The toothed belt of a coater's lift runs in a sheet metal tray, which has to be held above the machine's arm at two points; 120 supports are needed a year. At each point the arm's top has an M4 thread, 6 mm behind its front edge, and the tray's 1 mm floor has a 4.5 mm hole on the same axis, with its underside 37 mm above the arm. The belt pulleys' flanges turn 39 mm above the arm, and the support bears only the light tray and the pull of its screw.

What matters is the length. The tray's floor ends 38 mm above the arm and the pulleys' flanges start at 39 mm, so a support even 1 mm too long would make them rub. A plain length of tube, sawn to 37 mm, sets this height with two square ends and no other machining.

The tube is 304 stainless steel, 10 mm outside with a 2.5 mm wall. Its 5 mm bore lets one long M4 screw pass through tray and post into the arm, with 0.5 mm of play all round, so the post needs no thread of its own. At 10 mm across, it still stands fully on the arm, 1 mm inside the front edge; a 14 mm tube would overhang. The ends are tumbled to take off the saw's burr.

CAD program (build123d, mm):

```python
"""Guard post."""

from functools import cache
from build123d import *

RIGHT = Vector(1, 0, 0)
BACK = Vector(0, 1, 0)
UP = Vector(0, 0, 1)
ORIGIN = (0, 0, 0)
ARM_UNDER = 490
ARM_H = 100
ARM_TOP = ARM_UNDER + ARM_H
GUARD_Z = 627
GUARD_POST_D = 10
GUARD_POST_WALL = 2.5


def facing(point, way, across=None):
    """A place whose z axis points along way."""
    return Plane(origin=point, z_dir=way, x_dir=across or (BACK if abs(way.X) > 0.5 else RIGHT)).location


def boss(points, way, diameter, length, mode=Mode.ADD):
    with Locations(*[facing(p, way) for p in points]):
        Cylinder(diameter / 2, length, align=(Align.CENTER, Align.CENTER, Align.MIN), mode=mode)


@cache
def make_guard_post():
    with BuildPart() as post:
        boss([ORIGIN], UP, GUARD_POST_D, GUARD_Z - ARM_TOP)
        Hole(GUARD_POST_D / 2 - GUARD_POST_WALL)
    return post.part


result = make_guard_post()
```
